The carriage of a horizontal axis joins four rail blocks to a working head, reaching round a fixed cover strip. Datum in mm: carriage centre, z 0 on the block tops, x along the travel, y across, z outward.

- Blocks: centred x ±27, y ±26, each with M3 threads 15 (x) by 20 (y) apart.
- Belt jaw: seats at z 0, M3 at x ±15, y 4.1. Its middle stands up to z 5 over x ±9, y 0 to 17.2.
- Cover strip: y ±40, z 11 to 14.5, never touched.
- Head: back face at z 27, M4 at x ±42, y ±46.5, 4 mm pins at x 26, y ±46.5.
- Buffers: M4 studs, both ends, y -27, z 4.
- Switch flag: M3 at the +x end, y 12.5 and 19.5, z 2.5.

Stay within x ±48. The head weighs 8.3 kg, centred up to 100 mm outward; the belt pulls 110 N, at z -9.5. 400 a year.

The head hangs up to 100 mm out, so its weight puts up to 81 N x 0.1 m = 8 N m on the carriage. Over rails 52 mm apart that is 156 N, or 78 N a block. When the belt speeds the head up, it pulls up to 110 mm from the head's centre: 110 N x 0.11 m = 12 N m. Over blocks 54 mm apart that is 223 N, or 112 N a block. The worst block sees both, 190 N, on four M3 screws. Strength is no problem. What matters is that the block face and the head face are flat and parallel, so I mill the piece from 6061-T6.

It is a channel 93 mm long: an 8 mm web on the blocks and two cheeks, 10 mm thick, rising to z 27. The cheeks start at y 41.5 and pass the cover with 1.5 mm to spare. The web ends 3 mm below it.

The M3 heads sink 3 mm into the web. They finish flush and leave 5 mm under the head. A 21 x 19.5 mm window lets the jaw's raised middle through.

The cheeks take the head's M4 screws, with one press-fit pin in each to set its angle. The web's ends are thick enough for the buffer and flag threads, so no brackets are needed.

The model, in CadQuery:

```python
"""X slide. Here z 0 lies 13 mm below the block tops, so the brief's z is 13 less; v, u and w in names and comments stand for x, y and z."""

import cadquery as cq

pitch = {3: 0.5, 4: 0.7, 5: 0.8, 6: 1, 8: 1.25}
tap_drill = {3: 2.5, 4: 3.3, 5: 4.2, 6: 5, 8: 6.8}
clear = {3: 3.4, 4: 4.5, 5: 5.5, 6: 6.6, 8: 9}
head_room = {3: 6.2, 4: 8, 5: 9}
dowel_tight = 3.97
lead_in = 0.4
dowel_in = 9
rail_u = 26
mgn12 = dict(w=12, h=8, pitch=25, block=(34.7, 27), under=3, top=13, holes=(15, 20), thread=3.5, at=27)  # MGN12C
pulley_d = 18.34
slide_v, slide_w, block_grip = 46.5, 13, 5
jaw_b = 9
jaw_screw_v = 15
jaw_groove = (1.7, 1.1)
grip_window = (21, 19.5, 3)
jaw_face = pulley_d / 2
flag_us = (12.5, 19.5)
flag_w = 15.5
buffer_stud = 6
buffer_lanes = {"X": [(-27, 17)]}  # u, w
x_slide_t = 8
x_cheek_u = (41.5, 51.5)
x_cheek_top = 40
z_bolt_u = 42
z_dowel_u = 26
x_cheek_mid = sum(x_cheek_u) / 2


def both_sides(*points):
    """The right half of an outline, and its mirror image."""
    return [*points, *[(-x, y) for x, y in reversed(points)]]


def four(a, b):
    return [(i * a, j * b) for i in (-1, 1) for j in (-1, 1)]


def tapped_blind(part, face, m, depth, spots):
    return (
        part.copyWorkplane(face)
        .pushPoints(spots)
        .cboreHole(tap_drill[m], m, depth, depth + 3 * pitch[m])
    )


def around(centre, spots):
    return [(centre[0] + x, centre[1] + y) for x, y in spots]


block_spots = four(mgn12["at"], rail_u)
block_screws = [spot for centre in block_spots for spot in around(centre, four(*[d / 2 for d in mgn12["holes"]]))]
jaw_screws = [(s * jaw_screw_v, jaw_face - jaw_groove[1] / 2 - jaw_b / 2) for s in (-1, 1)]


def slide_fittings(part, axis, top):
    """The window for the belt jaw's raised middle, and the threads for switch flag and buffers."""
    length, width, r = grip_window
    window = (
        cq.Workplane("XY", origin=(0, jaw_face - 0.5, slide_w))
        .rect(length, width)
        .extrude(top - slide_w)
        .edges("|Z")
        .fillet(r)
    )
    part = part.cut(window)
    right = cq.Workplane("YZ", origin=(slide_v, 0, 0))
    part = tapped_blind(part, right, 3, 5.7, [(u, flag_w) for u in flag_us])
    for s in (-1, 1):
        side = cq.Workplane(cq.Plane(origin=(s * slide_v, 0, 0), xDir=(0, s, 0), normal=(s, 0, 0)))
        part = tapped_blind(part, side, 4, buffer_stud + 2, [(s * u, w) for u, w in buffer_lanes[axis]])
    return part


def make_x_slide():
    top = slide_w + x_slide_t
    floor = cq.Workplane("XY", origin=(0, 0, top))
    cheeks = cq.Workplane("XY", origin=(0, 0, x_cheek_top))
    part = (
        cq.Workplane("YZ")
        .polyline(both_sides((x_cheek_u[1], slide_w), (x_cheek_u[1], x_cheek_top), (x_cheek_u[0], x_cheek_top), (x_cheek_u[0], top)))
        .close()
        .extrude(slide_v, both=True)
        .copyWorkplane(floor)
        .pushPoints(block_screws + jaw_screws)
        .cboreHole(clear[3], head_room[3], x_slide_t - block_grip)
    )
    part = tapped_blind(part, cheeks, 4, 10, four(z_bolt_u, x_cheek_mid))
    # Holes for the dowels, with a lead-in on the face from which they come.
    part = (
        part.copyWorkplane(cheeks)
        .pushPoints([(z_dowel_u, s * x_cheek_mid) for s in (-1, 1)])
        .cskHole(dowel_tight, round(dowel_tight + 2 * lead_in, 1), 90, dowel_in + 1)
    )
    return slide_fittings(part, "X", top)


result = make_x_slide()
```
